A carriage on a linear axis has to tell three fork-type light sensors where it is. Please design the piece that it carries for them.

It bolts to the carriage's upright side face, on two M3 threads 12 mm apart along the travel. Take that face and the line of those threads as datum. Each sensor's fork is open at the top. Its gap runs from 4.5 to 8.5 mm out from the face, begins 15 mm below the thread line and has its floor 25 mm below. The fork's inner leg fills the space between the gap and the face, up to the same height. The carriage passes at 500 mm/s and must never touch a sensor. 120 pieces a year.

What counts here is the place of a thin blade in a 4 mm gap. A bent sheet would carry its bending error straight into that gap. I mill the piece from solid 6061, so the blade's distance comes from the machine.

The head is 12 mm high and 7.5 mm thick, and sits flat on the carriage with two 3.4 mm holes. The blade continues its outer face downward, 2 mm thick, from 5.5 to 7.5 mm out. That leaves 1 mm on each side of the gap. It ends 23 mm below the screws: 8 mm deep in the fork and 2 mm above its floor. The head's underside is 6 mm below the screws, 9 mm clear of the fork's inner leg.

The flag is 22 mm long, which gives the screws 5 mm of metal beyond their centres. Black anodising keeps stray reflections down.

The model, in CadQuery:

```python
"""Flag."""

import cadquery as cq


def pair(half, middle=0):
    return (middle - half, middle + half)


CLEAR = {3: 3.4, 4: 4.5, 5: 5.5, 6: 6.6, 8: 9, 10: 11}
FLAG_L = 22
FLAG_T = 7.5
FLAG_HOLES = pair(6)

flag = (
    cq.Workplane("YZ")
    .polyline([(0, 6), (-FLAG_T, 6), (-FLAG_T, -23), (2 - FLAG_T, -23), (2 - FLAG_T, -6), (0, -6)])
    .close()
    .extrude(FLAG_L / 2, both=True)
)
holes = (
    cq.Workplane("XZ")
    .pushPoints([(x, 0) for x in FLAG_HOLES])
    .circle(CLEAR[3] / 2)
    .extrude(FLAG_T)
)

result = flag.cut(holes)
```
